A scrubber's rear mop hangs on two arms and is raised by one actuator in the middle. A cross member must tie these together.

Positions along its axis are from its middle:
- Arms: 4 mm steel plates, centred at ±98 mm. Their outer faces, at ±100 mm, must stay clear for the pivots.
- Levers: two 4 mm steel plates, centred at ±13 mm.
- The openings in arms and levers will be cut to suit this part.

The actuator pulls on the levers with up to 750 N if the mop is trapped, at up to 76 mm from this part's axis. One arm may then have to take the whole twist.

The frame's plate lies 23 mm above the axis. Floor water and detergent reach everything here. Make 200 a year.

The member is bent and twisted at once, which a round tube does well. Stainless 304 welds to the plates and stands the wet. It is sawn from stock tube, 20 mm outside with a 2 mm wall, so there is no tool and almost no work.

It is 200 mm long and ends flush with the arms' outer faces. Its 10 mm radius stays well clear of the frame above.

A trapped mop puts 375 N on each lever, 85 mm from the arm, so the bending moment is 32 Nm. With a section modulus of 464 mm³ that is 69 MPa. The twist is 750 N × 76 mm = 57 Nm if one arm takes it all, which adds 61 MPa of shear. Together they come to about 125 MPa, against about 205 MPa at yield. The open bore allows plugs in both ends.

The part in build123d (millimetres):

```python
"""Mop tube."""

from build123d import *

MOP_TUBE = (20, 2)
MOP_ARM_Y = 100
CUT = Mode.SUBTRACT


def boss(d, z0, z1, at=((0, 0),), on=Plane.XY, mode=Mode.ADD):
    with BuildSketch(on.offset(z0)) as s:
        with Locations(*at):
            Circle(d / 2)
    extrude(s.sketch, z1 - z0, mode=mode)


def holes(d, at=((0, 0),), z0=-500, z1=500, on=Plane.XY):
    boss(d, z0, z1, at, on, CUT)


with BuildPart() as p:
    boss(MOP_TUBE[0], -MOP_ARM_Y, MOP_ARM_Y, on=Plane.YZ)
    holes(MOP_TUBE[0] - 2 * MOP_TUBE[1], on=Plane.YZ)

result = p.part
```
